Front panel of a tape drive. Sizes in mm: x from the drive's middle, y back from the panel's face, z from the drive's underside.

- Opening round it: 152 wide, z −0.8 to 42.5.
- Cartridge 105.4x21.5, centred on x −12, enters at z 15.
- Steel lid: skirts' inside faces at x ±72.24, with windows 6 high at z 14/33, y 14.7 to 19. The panel comes off without tools.
- Two entry guides, 3 thick, lie behind it; 2.2 holes at x −68.2/44.2, z 10.5/26.
- Flap: 2 mm stubs on axis y 3.8, z 39, at x −69/45.
- Eject button, 10.3 diameter: (52.5,31).
- Lamps (61,34), (66.5,34); digit 6x9 at (63,18.5); tinted window over them, x 46.5 to 73.8.
- Display board: front at y 8, 2.2 screws (52,17), (66.5,27.5).
- Cooling air enters below the slot.
- Flame class V0; 20,000 a year.

So many small features in one visible part call for moulding, in PC-ABS V0. The front wall is 2.2 mm thick, inside a 150 x 42.5 mm rim.

The slot is 110 x 22.6 mm with a 1.2 mm chamfer, so the cartridge finds its way in; the entry guides do the closer guiding. Two vents run below it, with sloping floors and ribs behind their bars.

Four clips hold the panel in the lid. Each arm is 1.5 mm thick and bends 0.6 mm over 13.4 mm: 1.5 x 1.5 x 0.6 / 13.4² = 0.8 % strain, little for this plastic. Their hooks need slides in the mould. With square front faces they would not let the panel off without tools: their tips lie 0.16 mm below the lid's outside in windows of 4.3 x 6 mm, where a fingertip can't press them in the further 0.6 mm. So these faces slope at 45 degrees, from y 15 at the skirt's inside face to y 15.6 at the tip, and a firm pull at the slot frees the panel. With a modulus of 2400 N/mm², bending one arm takes 2400 x 6 x 1.5³ x 0.6 / (4 x 13.4³) = 3 N; on the slope, with friction of 0.4, the four clips need a pull of 4 x 3 x 1.4 / 0.6 = 28 N.

Pegs pass through the entry guides and are heat staked, which saves four screws. Small pads seat the flap's stubs with 0.1 mm of play. A 0.8 mm recess locates the window, which is glued in.

CAD program (FreeCAD, mm):

```python
"""Faceplate."""

import FreeCAD as App
import Part
from FreeCAD import Vector
from math import cos, radians, sin, tan

SIDES = (-1, 1)
DRAFT = 0.8
PILOT = 1.6  # for 2.2 mm screws in plastic
THIN = 0.76
FACE_W, FACE_Z, FACE_D, FACE_T, FACE_RIM = 150, (-0.5, 42), 5, 2.2, 1.4
SLOT_X, SLOT_W, SLOT_Z, MOUTH = -12, 110, (15, 37.6), 1.2
NOTCH_X, NOTCH_W, NOTCH_Z = 25.5, 10.5, 13.2
VENT_Z, VENT_H = (1.3, 6.5), 3.6
HINGE = (3.8, 39)
STUB_D = 2
EJECT, EJECT_D = (52.5, 31), 10.3
WINDOW_X = (46.5, 73.8)
WINDOW_STEP = 0.8
LAMPS, DIGIT = [(61, 34), (66.5, 34)], (63, 18.5)  # behind the tinted window
PANEL_Y = 8
PANEL_SCREWS = [(52, 17), (66.5, 27.5)]
CLIP_Z, CLIP_W, CLIP_Y = (14, 33), 6, 15  # faceplate clips
GUIDE_PEGS, GUIDE_PEG_X, GUIDE_T, SEAT_X = (10.5, 26), 56.2, 3, (55.6, 58.4)  # entry guides and the flap's seats
DRIVE_W = 146


def block(x, y, z):
    """A box between two values on each axis."""
    size = [abs(b - a) for a, b in (x, y, z)]
    return Part.makeBox(*size, Vector(min(x), min(y), min(z)))


def span(middle, size):
    return middle - size / 2, middle + size / 2


def pins_y(points, d, y0, y1, draft):
    """Bosses or holes along y, at points (x, z): d across at y1, wider toward y0 by the draft."""
    h = abs(y1 - y0)
    base = d / 2 + h * tan(radians(draft))
    way = Vector(0, y1 - y0, 0)
    return [Part.makeCone(base, d / 2, h, Vector(x, y0, z), way) for x, z in points]


def hole(x, z, d, depth):
    """A cylinder along y, from the front."""
    return Part.makeCylinder(d / 2, depth, Vector(x, 0, z), Vector(0, 1, 0))


def prism(points, way):
    """A closed polygon, extruded."""
    return Part.Face(Part.makePolygon(points + points[:1])).extrude(way)


def rectangle(x, z, y):
    """The outline of a rectangle between two values on each axis, at a depth y."""
    corners = [(x[0], z[0]), (x[1], z[0]), (x[1], z[1]), (x[0], z[1]), (x[0], z[0])]
    return Part.makePolygon([Vector(a, y, b) for a, b in corners])


def patch(x, z, y, r):
    """The outline of a rounded rectangle between two values on each axis, at a depth y."""
    centres = [(x[1] - r, z[1] - r), (x[0] + r, z[1] - r), (x[0] + r, z[0] + r), (x[1] - r, z[0] + r)]
    corners = []
    for i, (cx, cz) in enumerate(centres):
        angles = [radians(90 * i + a) for a in (0, 45, 90)]
        corners.append([Vector(cx + r * cos(a), y, cz + r * sin(a)) for a in angles])
    edges = []
    for i, corner in enumerate(corners):
        edges.append(Part.Arc(*corner).toShape())
        edges.append(Part.LineSegment(corner[2], corners(i + 1) if callable(corners) else corners[(i + 1) % 4][0]).toShape())
    return Part.Wire(edges)


def window(grow=0):
    width = EJECT_D + 2.4 - 2 * grow
    outline = patch(
        (WINDOW_X[0] - grow, WINDOW_X[1] + grow),
        (FACE_Z[0] - 3 * grow, FACE_Z[1] + 3 * grow),
        WINDOW_STEP,
        0.8,
    )
    pane = Part.Face(outline).extrude(Vector(0, -WINDOW_STEP, 0))
    around_eject = hole(*EJECT, width, WINDOW_STEP)
    beside_eject = block((EJECT[0] - 10, EJECT[0]), (0, WINDOW_STEP), span(EJECT[1], width))
    return pane.cut(around_eject).cut(beside_eject)


staked = True

inner, clip = FACE_W / 2 - FACE_RIM, DRIVE_W / 2 - THIN - 0.1

plate = Part.Face(patch(span(0, FACE_W), FACE_Z, FACE_D, 0.8)).extrude(Vector(0, FACE_T - FACE_D, 0))
slope = FACE_T * tan(radians(DRAFT))
back = patch(span(0, FACE_W), FACE_Z, FACE_T, 0.8)
front = patch(span(0, FACE_W - 2 * slope), (FACE_Z[0] + slope, FACE_Z[1] - slope), 0, 0.8 - slope)
plate = plate.fuse(Part.makeLoft([back, front], True, True))
plate = plate.cut(block((-inner, inner), (FACE_T, FACE_D), (FACE_Z[0] + FACE_RIM, FACE_Z[1] - FACE_RIM)))
plate = plate.cut(window(0.1))

# Cartridge slot, its lead-in and the two notches of its sill
lead_in = Part.makeLoft(
    [
        rectangle(span(SLOT_X, SLOT_W), SLOT_Z, MOUTH),
        rectangle(span(SLOT_X, SLOT_W + 2 * MOUTH), (SLOT_Z[0] - MOUTH, SLOT_Z[1] + MOUTH), 0),
    ],
    True,
)
plate = plate.cut(lead_in).cut(block(span(SLOT_X, SLOT_W), (0, FACE_T), SLOT_Z))
for s in SIDES:
    plate = plate.cut(block(span(SLOT_X + s * NOTCH_X, NOTCH_W), (0, FACE_T), (NOTCH_Z, SLOT_Z[1])))

# Vents with sloping floors, and ribs behind their bars
vent_x = span(SLOT_X, SLOT_W + 2 * MOUTH)
for z in VENT_Z:
    profile = [(0, z), (FACE_T - 0.5, z + 1.4), (FACE_T, z + 1.4), (FACE_T, z + VENT_H), (0, z + VENT_H)]
    vent = prism([Vector(vent_x[0], a, b) for a, b in profile], Vector(vent_x[1] - vent_x[0], 0, 0))
    plate = plate.cut(vent)
for x in (-28, 0, 28):
    plate = plate.fuse(
        block(span(SLOT_X + x, 1.2), (FACE_T, FACE_D - 0.5), (FACE_Z[0] + FACE_RIM, NOTCH_Z - 1))
    )

plate = plate.cut(hole(*EJECT, EJECT_D + 0.5, FACE_T))
for x, z in LAMPS:
    plate = plate.cut(hole(x, z, 3, FACE_T))
plate = plate.cut(block(span(DIGIT[0], 6), (0, FACE_T), span(DIGIT[1], 9)))
plate = plate.fuse(pins_y(PANEL_SCREWS, 4.4, FACE_T, PANEL_Y, DRAFT))
plate = plate.cut(pins_y(PANEL_SCREWS, PILOT, PANEL_Y, FACE_T, DRAFT))

# Pegs, heat staked over the entry guides
pegs = [(SLOT_X + s * GUIDE_PEG_X, z) for s in SIDES for z in GUIDE_PEGS]
head, height = (3.2, 0.7) if staked else (1.95, 1.9)
plate = plate.fuse(pins_y(pegs, 2, FACE_T, FACE_T + GUIDE_T, DRAFT))
plate = plate.fuse(pins_y(pegs, head, FACE_T + GUIDE_T, FACE_T + GUIDE_T + height, DRAFT))

slope = (CLIP_Y + 3 - FACE_T) * tan(radians(DRAFT))
for s in SIDES:
    # Pads in front of and over the flap's stubs
    x, seat = [SLOT_X + s * a for a in SEAT_X], STUB_D / 2 + 0.1
    plate = plate.fuse(block(x, (FACE_T, HINGE[0] - seat), (HINGE[1] - seat, FACE_Z[1] - FACE_RIM)))
    plate = plate.fuse(block(x, (FACE_T, FACE_D), (HINGE[1] + seat, FACE_Z[1] - FACE_RIM)))
    # Clips that catch in the lid's skirts; their hooks slope at 45 degrees in front, so that a firm pull frees them
    for z in CLIP_Z:
        plate = plate.cut(block((s * clip, s * FACE_W), (FACE_T, FACE_D), span(z, CLIP_W + 2)))
        middle = s * (clip - 0.75)
        root = rectangle(span(middle, 1.5), span(z, CLIP_W), FACE_T)
        tip = rectangle(span(middle, 1.5 - 2 * slope), span(z, CLIP_W - 2 * slope), CLIP_Y + 3)
        arm = Part.makeLoft([root, tip], True, True)
        hook = [(-0.5, -0.6), (0.7, 0.6), (0.7, 1), (-0.5, 3)]
        catch = prism(
            [Vector(s * (clip + a), CLIP_Y + b, z - CLIP_W / 2 + 0.5) for a, b in hook],
            Vector(0, 0, CLIP_W - 1),
        )
        plate = plate.fuse(arm).fuse(catch)

result = plate.removeSplitter()
Part.show(result)
```
